A moulded cover closes the motor side of a robot's elbow, and something must seal its flange against coolant splash and dust (IP54). From the motor's axis, the flange is a half circle of 53 mm radius below, and above it has a flat top at 53.2 mm with corners of 42 mm radius. The cover stands on a lip 1.1 mm wide at its edge and on a foot 6 mm wide from each of five M3 screws outward, which keep a gap of 1 mm. The screws lie at 48 mm radius, at 0, 30, 150, 180 and 270°. The housing's opening has a radius of 42 mm, plus a cable slot 17 mm wide that reaches 48.5 mm up. The motor, 60 mm square, passes through. 1,500 a year.

The gap is fixed at 1 mm by the cover, and neither face is ground, so the seal has to be soft. I use 1.5 mm self-adhesive closed-cell foam, which the gap squeezes by a third, cut on a steel-rule die.

One narrow place is above the cable slot. There the housing offers land only from 48.5 mm up, and the lip takes the last 1.1 mm. The foam therefore runs right up to the lip, with 0.1 mm of play, and keeps about 3.5 mm of contact over the slot.

Elsewhere a thin band would be hard to place, so the sheet fills the flange inward to a plain opening of 64 x 78 mm. That leaves 2 mm on each side of the motor. At every screw a notch 6.2 mm wide runs out to the edge and clears the foot, so no foam lies under a screw and the clamping stays hard. The notch reaches in to 44.9 mm from the axis, so behind each screw the foam has only 2.9 mm of contact outside the housing's opening. These five places are the narrowest of the seal.

CAD program (CadQuery, mm):

```python
"""Elbow motor gasket."""

import math
import cadquery as cq

FOAM = 1.5
LIP = 1.1                           # a cover stands on this rim round its gasket
SEAL_W = 3                          # a gasket's width
J3_COVER_R = 53
J3_COVER_W, J3_COVER_UP, J3_COVER_DOWN = 70, 46.5, 37.5


def polar(r, angle):
    return r * math.cos(math.radians(angle)), r * math.sin(math.radians(angle))


J3_COVER_WAYS = (0, 30, 150, 180, 270)      # the upper two press the gasket over the cable slot
J3_COVER_POINTS = [polar(J3_COVER_R - 5, a) for a in J3_COVER_WAYS]


def j3_cover_rim(inset):
    """Round below."""
    r = J3_COVER_R - inset
    top = r + 0.2
    corner = 42 - inset
    return (
        cq.Workplane("XY")
        .moveTo(-r, 0)
        .lineTo(-r, top - corner)
        .tangentArcPoint((corner - r, top), relative=False)
        .lineTo(r - corner, top)
        .tangentArcPoint((r, top - corner), relative=False)
        .lineTo(r, 0)
        .threePointArc((0, -r), (-r, 0))
        .close()
        .extrude(FOAM)
    )


SEAL_PLAY = 0.1                     # beside a gasket
FOOT = 6                            # the cover stands on a foot under each screw


def feet(width):
    places = [
        cq.Location((x, y, 0), (0, 0, 1), way) * cq.Location((5, 0, 0))
        for (x, y), way in zip(J3_COVER_POINTS, J3_COVER_WAYS)
    ]
    return cq.Workplane("XY").pushPoints(places).slot2D(10 + width, width).extrude(FOAM)


def j3_cover_section(inset):
    return (
        cq.Workplane("XY")
        .center(0, (J3_COVER_UP - J3_COVER_DOWN) / 2)
        .rect(J3_COVER_W - 2 * inset, J3_COVER_UP + J3_COVER_DOWN - 2 * inset)
        .extrude(FOAM)
        .edges("|Z")
        .fillet(7 - inset)
    )


result = (
    j3_cover_rim(0)
    .cut(j3_cover_section(3))
    .union(feet(FOOT + 2 * (SEAL_PLAY + SEAL_W)))
    .cut(feet(FOOT + 2 * SEAL_PLAY))
    .intersect(j3_cover_rim(LIP + SEAL_PLAY))
)
```
